- Pressure tube of a hydraulic push cylinder; it also serves as a column of the rig's mast.
- Piston: 80 mm bore, seal and guide rings. They run from 19 to 1,319 mm above the tube's lower end, and enter from below.
- Lower end: welded to a steel neck 100 outside, whose bore opens to 80.8 at the joint.
- Upper end: welded to a cap, 1,473 above the lower end.
- Oil port: taper thread R 3/8, 1,423 above the lower end.
- Pressure up to 210 bar; 60 kN of tension along the tube, as a relief valve holds the oil under the cap to 120 bar.
- Shop limit: the lathe takes 1 m.
- 80 a year.

At 1,473 mm the tube won't go on the lathe, and we can't bore it. So I buy S355 cylinder tube that is already honed to 80 H8, and saw it to length. The work left is a port, one ground lead-in and a bevel.

The outside is 100, to match the neck. With a 10 mm wall, 210 bar gives 96 MPa at the bore, and 60 kN of tension adds 21 along the tube. That leaves ample room for welding at the ends.

The neck has a 3 mm bevel for its weld. The cap is square and as wide as the tube, so on a square tube the weld that holds it against 60 kN would have no groove. The tube's upper end therefore has a 5 mm bevel at 45 degrees; a portable pipe beveller cuts it, without the lathe. Oil creeps past the cap's spigot to the weld's root, 90 across, and so loads the weld with 76 kN; filled, the groove carries that at 51 MPa.

Nothing is welded on between the tube's ends, because heat would pull the bore out of round where the piston runs. The port needs no boss: a taper thread seals in the plain wall, 50 mm from the top and clear of the piston.

At the lower end the bore opens from 80 to 80.8 over 8 mm. It meets the neck's bore there, and the seal slides in over a cone, not an edge.

CAD program (build123d, mm):

```python
"""Barrel. Of cylinder tube that is sold honed to H8 over its whole length; nothing is welded to it where the piston runs."""

from build123d import *

BARREL_D = 100
BARREL_TOP = 2810
CAP_BEVEL = 5  # the groove for the cap's weld, as the cap is square
BORE = 80
GLAND_LIP = 5
NECK_L, BARREL_MOUTH = 132, [(BORE + 0.8, 0), (BORE, 8)]  # the tube is too long for the lathe, so the gland's seat is a neck that is welded on
BAR_LOW = 1200
BARREL_Z = BAR_LOW + GLAND_LIP + NECK_L
PORT_D, PORT_Z = 16.7, (1322, 2760)  # the diameter is that over the R 3/8 thread
X, Y, Z = Vector(1, 0, 0), Vector(0, 1, 0), Vector(0, 0, 1)
DOWN = (Align.CENTER, Align.CENTER, Align.MAX)


def at(x, y, z, way=Z, across=None):
    """A place whose z axis points along way."""
    way = Vector(way)
    return Plane((x, y, z), across or (Y if abs(way.X) > 0.9 else X), way).location


def outline(plane, points):
    """A closed outline; a point (x, y, r) is a rounded corner."""
    if sum(a[0] * b[1] - a[1] * b[0] for a, b in zip(points, points[1:] + points[:1])) < 0:
        points = points[::-1]
    with BuildSketch(plane) as sketch:
        Polygon(*[p[:2] for p in points], align=None)
        for x, y, r in (p for p in points if len(p) > 2):
            fillet(sketch.vertices().sort_by_distance((x, y, 0))[0], r)
    return sketch.sketch


def turned(points):
    """Revolves (diameter, z) points about Z."""
    revolve(outline(Plane.XZ, [(d / 2, z) for d, z in points]), Axis.Z)


def pockets(d, depth, *places):
    with Locations(*places):
        Cylinder(d / 2, depth, align=DOWN, mode=Mode.SUBTRACT)


length = BARREL_TOP - BARREL_Z
with BuildPart() as barrel:
    turned([(BARREL_D, 0), (BARREL_D, length - CAP_BEVEL), (BARREL_D - 2 * CAP_BEVEL, length), (BORE, length), *BARREL_MOUTH[::-1]])
    pockets(PORT_D, 20, at(BARREL_D / 2, 0, PORT_Z[1] - BARREL_Z, X))

result = barrel.part
```
